A propeller motor's rotor hangs on this shaft, which must slide out of its bearings by hand for service. Torque bypasses it; thrust does not. Positions are from the rear bearing's rear face, forward positive.

- Bearings of 10 mm bore at 0 to 6 and 17.5 to 29.5.
- Before the cap, loose on the shaft: thrust washer of 10.1 mm bore from 29.5 to 30.5, wave spring of 11 mm bore from there to 33.
- Rotor cap: 10.5 mm bore from 33 to 43.5, with a 0.3 mm chamfer at its front edge, fixed to the shaft for good. The shaft enters from the front. A 13 mm recess follows, to the propeller face at 45.5.
- Propeller: 10 mm centring bore, 3 mm deep at least.
- Rear: 0.5 mm shim, then a standard 1 mm circlip for 10 mm shafts. A safety cap seats on the shaft's end at -3, held by an M5 screw that enters 8.5 mm.
- Pull 195 N from cap to circlip; push 145 N goes elsewhere.
- Outdoors, light.
- 1,500 a year.

Sliding fits need a hard, rust-resistant surface, so the shaft is 420 stainless. It is turned, bored and tapped soft, induction hardened on the journal, then ground on journal, cap seat and pilot.

The journal is 9.992 mm, which slides in the bearings. It passes the cap's 10.5 mm bore untouched. Only the 10.535 mm seat behind it presses in, with 0.035 mm of interference and a 1 mm lead-in.

A collar 12.5 mm across and 1.8 mm thick takes the pull, so the press fit needn't. With 195 N on about 26 mm² it sees 7.5 MPa. It sinks below the propeller face. A 9.97 mm pilot stands 2.5 mm proud to centre the propeller.

The circlip groove is 9.6 × 1.1 mm, and its flank sees about 32 MPa. The M5 thread is 11 mm deep for the 8.5 mm of screw. From the front a 5 mm hole, 32 mm deep, saves 5 g and stops short of the thread's drill.

CAD program (build123d, mm):

```python
"""Shaft.

z = 0 is its rear end, 3 mm behind the rear bearing's rear face, and z points forward.
BODY_L and names that end in _AT count from the motor's mounting face, 12 mm behind that bearing face;
SPRING_TO counts from CAP_AT.
"""

from math import radians, tan
from build123d import *

BODY_L = 57.5
EDGE = 0.3  # broken edges and small lead-ins
LEAD_IN = 0.5
DRILL_POINT = 140
SHAFT_D = 10
BEARING_W = 6
JOURNAL_D = SHAFT_D - 0.008  # g5: the rotor slides out by hand
REAR_BEARING_AT = 12
FRONT_BEARING_AT = 29.5  # first of the pair at the propeller end
TUBE_END_AT = FRONT_BEARING_AT + 2 * BEARING_W
SPRING_L = 2.5
THRUST_T = 1
CAP_AT = 34
SPRING_TO = TUBE_END_AT + THRUST_T + SPRING_L - CAP_AT
CAP_BORE = 10.5  # the journal passes through without touching
SHIM_T = 0.5
CLIP_T, GROOVE_D, GROOVE_W = 1, 9.6, 1.1
CLIP_AT = REAR_BEARING_AT - SHIM_T - CLIP_T
END_M = 5
END_PITCH = 0.8
GROOVE_FROM = 1.5
SHAFT_AT = CLIP_AT - GROOVE_FROM
END_THREAD_L, END_DRILL_L = 11, 14
COLLAR_D = 12.5
COLLAR_T = 1.8
COLLAR_SINK = 2
PILOT_D, PILOT_L = SHAFT_D - 0.03, 2.5
COLLAR_FROM = BODY_L - COLLAR_SINK - SHAFT_AT
SHAFT_L = BODY_L + PILOT_L - SHAFT_AT
PRESS_D, PRESS_LEAD = CAP_BORE + 0.035, 1  # seat of the cap, behind a lead-in of 15 degrees
PRESS_FROM = CAP_AT + SPRING_TO - LEAD_IN - SHAFT_AT
HOLLOW_D, HOLLOW_L = 5, 32


def half_section(*corners):
    """The section of a turned piece, from corners (diameter, z) or (diameter, z, blend radius)."""
    with BuildSketch(Plane.XZ) as section:
        with BuildLine():
            Polyline(*[(d / 2, z) for d, z, *_ in corners], close=True)
        make_face()
        for d, z, *blend in corners:
            if blend:
                fillet(section.vertices().sort_by_distance((d / 2, z))[0], *blend)
    return section.sketch


def point_l(d):
    """Length of a drill's point."""
    return d / 2 / tan(radians(DRILL_POINT / 2))


def tapped_hole(m, pitch, thread_l, drill_l, sink_d):
    """What drill, countersink and tap take out, from z = 0 upward."""
    core = m - pitch
    with BuildPart() as hole:
        revolve(half_section((0, 0), (sink_d, 0), (m, (sink_d - m) / 2), (m, thread_l), (core, thread_l),
                             (core, drill_l), (0, drill_l + point_l(core))), Axis.Z)
    return hole.part


def bush(outer_d, bore, length, edge=0):
    with BuildPart() as ring:
        with BuildSketch():
            Circle(outer_d / 2)
            Circle(bore / 2, mode=Mode.SUBTRACT)
        extrude(amount=length)
        if edge:
            chamfer(ring.edges().filter_by(GeomType.CIRCLE), edge)
    return ring.part


collar_to = COLLAR_FROM + COLLAR_T
with BuildPart() as shaft:
    revolve(half_section(
        (0, 0), (JOURNAL_D - 2 * EDGE, 0), (JOURNAL_D, EDGE), (JOURNAL_D, PRESS_FROM - PRESS_LEAD), (PRESS_D, PRESS_FROM),
        (PRESS_D, COLLAR_FROM), (COLLAR_D, COLLAR_FROM), (COLLAR_D, collar_to), (PILOT_D, collar_to),
        (PILOT_D, SHAFT_L - LEAD_IN), (PILOT_D - 2 * LEAD_IN, SHAFT_L), (HOLLOW_D + 2 * EDGE, SHAFT_L),
        (HOLLOW_D, SHAFT_L - EDGE), (HOLLOW_D, SHAFT_L - HOLLOW_L), (0, SHAFT_L - HOLLOW_L - point_l(HOLLOW_D))), Axis.Z)
    # circlip groove, DIN 471
    with Locations((0, 0, GROOVE_FROM)):
        add(bush(COLLAR_D, GROOVE_D, GROOVE_W), mode=Mode.SUBTRACT)
    add(tapped_hole(END_M, END_PITCH, END_THREAD_L, END_DRILL_L, END_M + 2 * EDGE), mode=Mode.SUBTRACT)

result = shaft.part
```
